A seven-axis air-driven arm stands on an 8 mm aluminium deck, and this part is its foot. The arm's lowest module is 80 mm across and has a 75 mm bore at its lower end. Measured from its seat, four countersunk M3 screws come in radially at 5 mm height, at 45°, 135°, 225° and 315°; a slot for a 3 mm clocking pin lies at 90° and 2.5 mm; hoses enter by windows at 90° and 270°, from 14 mm up; and a 70 mm circuit board hangs at 14.4 mm. Stretched out, the arm pulls on the foot with 22 N m, and its swing adds 9 N m about the upright axis. All screws must be reached with the module in place. Ten a year are needed.

The foot is a turned disc with a spigot, drilled in a jig. The spigot, 74.94 mm across and 10 mm long, centres the module and ends 4.4 mm under its board. Its wall holds four M3 threads and the reamed hole for the clocking pin.

The disc is 104 mm across and 8 mm thick, with four M5 screws on a 45 mm radius. Their 8.5 mm heads then clear the 80 mm module by 0.75 mm, so they can be tightened beside it. They stand at 22.5° and every quarter turn on, so none is in line with a radial screw, and their heads end 9 mm below the windows. At 22 N m the most loaded one pulls about 145 N, little for an M5.

A 68 mm bore runs right through and saves weight. 6061 is ample at these loads.

The model, in CadQuery:

```python
"""Arm stand."""

import cadquery as cq

SPIGOT_D = 74.94
SPIGOT_BORE = 68
SPIGOT_L = 10
LOCK_Z = 5
CLOCK_Z = 2.5
CLOCK_SEAT = 2.98
LEAD = 0.5
STAND_D, STAND_T, STAND_SCREW_R = 104, 8, 45


def radial(d, depth, z, angle):
    return (
        cq.Workplane("YZ", origin=(SPIGOT_D / 2, 0, z))
        .circle(d / 2)
        .extrude(-depth)
        .rotate((0, 0, 0), (0, 0, 1), angle)
    )


def spigot_holes(z):
    wall = (SPIGOT_D - SPIGOT_BORE) / 2 + 0.5
    locks = [radial(3, wall, z + LOCK_Z, angle) for angle in (45, 135, 225, 315)]
    return [*locks, radial(CLOCK_SEAT, wall, z + CLOCK_Z, 90)]


STAND_HOLES = (
    cq.Workplane("XY")
    .polarArray(STAND_SCREW_R, 22.5, 360, 4)
    .circle(5.5 / 2)
    .extrude(-STAND_T)
)


def spigot_profile(z):
    """Outside, end and inside of a spigot that stands on the face at z."""
    r, top = SPIGOT_D / 2, z + SPIGOT_L
    return [(r, z), (r, top - LEAD), (r - LEAD, top), (SPIGOT_BORE / 2, top)]


STAND_PROFILE = [(SPIGOT_BORE / 2, -STAND_T), (STAND_D / 2, -STAND_T), (STAND_D / 2, -LEAD), (STAND_D / 2 - LEAD, 0), *spigot_profile(0)]

stand = (
    cq.Workplane("XZ")
    .polyline(STAND_PROFILE)
    .close()
    .revolve(360, (0, 0), (0, 1))
    .cut(STAND_HOLES)
)
for hole in spigot_holes(0):
    stand = stand.cut(hole)

result = stand
```
